Please design the deck that carries the battery and the steered drive unit of a driverless forklift. The datum is the middle of its front edge, at a cross wall; u runs rearward.

Side plates stand at y ±580, and a second wall, open between y ±290 for the drive unit, stands on the deck from u = 368 to 388. Behind that, ballast fills the sides from y ±292 outward, and the deck may run back to u = 707. Two 15 mm webs support it from below at y ±270 to ±285.

The steering axis is at u = 492. The drive unit is lowered in from above: its body is 372 across, and two pinions of 88 diameter sit at y ±200. Its 25 mm mounting plate lies on the deck with four M16 × 50 screws at u = 352 and 662, y ±250. The wheel pushes it up with 25.5 kN. The 400 kg battery is held by a keeper at each side plate, 176 long, 15 thick, centred on u = 184. Charging leads need a 50 mm grommet at u = 42. 100 a year.

The wheel lifts the mounting plate off the deck, so the four screws carry the load. The front pair is nearer the axis and takes more: 25.5 × 170 / 310 / 2 = 7.0 kN each. That decides the thickness. At 25 mm the deck gives an M16 screw its full 25 of thread, tapped after welding so that the holes stay true to the drive unit.

The screws sit 27.5 from the webs' centres. Bending over a 100 wide strip is 7,000 × 27.5 / (100 × 25² / 6) = 18 N/mm².

The plate is S355, laser-cut and welded in. A 384 hole lets the 372 body through with 6 all round, and a 100 wide slot across it, out to y ±250, gives both pinions the same 6. In front the deck fills the chassis width. Behind the rear wall it narrows to ±285, flush with the webs, to pass the ballast. Notches of 178 × 16 in the sides take the keepers with 1 of play.

The model, in build123d:

```python
"""Deck. x = u + 478, so the brief's datum lies at x = 478; the top face lies at z = 0."""

import math
from functools import cache
from build123d import *

SIDES = (-1, 1)  # left, right
CUT = Mode.SUBTRACT


def grid(us, vs):
    return [(u, v) for u in us for v in vs]


def both(*values):
    return [s * v for s in SIDES for v in values]


HALF = 600
REAR = 1195
SIDE_T = 20
INSIDE = HALF - SIDE_T
BAY_FRONT = 478
BAY_REAR = 846
REAR_WALL_T = 20
DECK_T = 25
WEB_T = 15
REAR_BAY = BAY_REAR + REAR_WALL_T
SKIRT_T = 10
WEB_Y = 270
DECK_HOLE_R = 192
LEAD_HOLE, LEAD_WAY_X = 50, BAY_FRONT + 42  # the charging leads' way
BATTERY_X = (BAY_FRONT + BAY_REAR) / 2
BATTERY_HALF = 564
KEEPER_W = 176
WHEELBASE = 970
DRIVE_BOLTS = grid((-140, 170), both(250))
MODULE = 4
RING_TEETH = 80
PINION_TEETH = 20
PINION_Y = MODULE * (RING_TEETH + PINION_TEETH) / 2
POCKET = 50


def outline(corners, mode=Mode.ADD):
    """A closed outline in the open sketch; a corner (u, v, r) is rounded."""
    points, steps = [Vector(c[0], c[1]) for c in corners], []
    for k, c in enumerate(corners):
        here, back, on = points[k], (points[k - 1] - points[k]).normalized(), (points[(k + 1) % len(points)] - points[k]).normalized()
        if len(c) > 2 and c[2]:
            half = math.radians(back.get_angle(on)) / 2
            leg = c[2] / math.tan(half)
            steps.append([here + back * leg, here + (back + on).normalized() * (c[2] / math.sin(half) - c[2]), here + on * leg])
        else:
            steps.append([here])
    edges = [Edge.make_three_point_arc(*s) for s in steps if len(s) > 1]
    edges += [Edge.make_line(a[-1], b[0]) for a, b in zip(steps, steps[1:] + steps[:1]) if (a[-1] - b[0]).length > 1e-6]
    add(Face(Wire.combine(edges)[0]), mode=mode)


def rect(u0, u1, v0, v1, r=0, mode=Mode.ADD):
    outline([(u0, v0, r), (u1, v0, r), (u1, v1, r), (u0, v1, r)], mode)


def discs(d, centres, mode=Mode.ADD):
    with Locations(*centres):
        Circle(d / 2, mode=mode)


def holes(d, centres):
    discs(d, centres, CUT)


def about(centre, spots):
    return [(centre[0] + u, centre[1] + v) for u, v in spots]


@cache
def make_deck():
    slot0, slot1 = BATTERY_X - KEEPER_W / 2 - 1, BATTERY_X + KEEPER_W / 2 + 1
    half = [(BAY_FRONT, INSIDE), (slot0, INSIDE), (slot0, BATTERY_HALF), (slot1, BATTERY_HALF), (slot1, INSIDE), (REAR_BAY, INSIDE), (REAR_BAY, WEB_Y + WEB_T, 5), (REAR - SKIRT_T, WEB_Y + WEB_T)]
    with BuildPart() as deck:
        with BuildSketch():
            outline([*half, *[(c[0], -c[1], *c[2:]) for c in reversed(half)]])
            holes(2 * DECK_HOLE_R, [(WHEELBASE, 0)])
            rect(WHEELBASE - POCKET, WHEELBASE + POCKET, -PINION_Y - POCKET, PINION_Y + POCKET, 30, CUT)
            holes(16, about((WHEELBASE, 0), DRIVE_BOLTS))
            holes(LEAD_HOLE, [(LEAD_WAY_X, 0)])
        extrude(amount=-DECK_T)
    return deck.part


result = make_deck()
```
